Needed at 200 a year, two for each craft: a soft mount that fixes a 2.5 g flight board to the flat plastic tray 3 mm beneath it and keeps the shaking of motors at up to 33,000 rpm from the board's gyro. From the board's centre, one mount sits near each end, between a window in the tray that ends at y = ±9.5 and the board's edge at y = ±16.5; at one end, soldered lead holes of 1.1 mm stand at x = ±6.8, y = 12. Sideways and upward pushes from plugs and crashes go into stops around the board; in a fall it presses down with 6 N.

The mount has to be both spring and fastening, so I use double-sided polyethylene foam tape. Its 3 mm thickness fills the gap exactly, and no screw bridges it to carry the motors' 550 Hz shaking across.

Each pad is 11 x 4 mm, centred at y = ±13. That leaves 1.5 mm to the tray's window and 1.5 mm to the board's end. Its ends stop at x = ±5.5, 0.75 mm short of the lead holes. Two pads far apart resist rocking better than one in the middle.

Since the stops take the sideways and upward pushes, the foam only has to cushion the 6 N of a fall, 0.07 N/mm² over both pads, and can stay soft. How much shaking still reaches the gyro has to be measured in flight. The pads are laser-cut from sheet, with corners of 0.5 mm radius.

CAD program (build123d, mm):

```python
"""Foam pad. Double-sided foam tape: it holds the board and keeps the motors' shaking from the gyro.

The origin is the middle of the pad's underside, which lies on the tray at y = 13 or -13 from the board's centre.
"""

from build123d import *

FOAM_L = 11
FOAM_W = 4
FOAM_T = 3
PAD_CORNER_R = 0.5

with BuildPart() as pad:
    with BuildSketch():
        RectangleRounded(FOAM_L, FOAM_W, PAD_CORNER_R)
    extrude(amount=FOAM_T)

result = pad.part
```
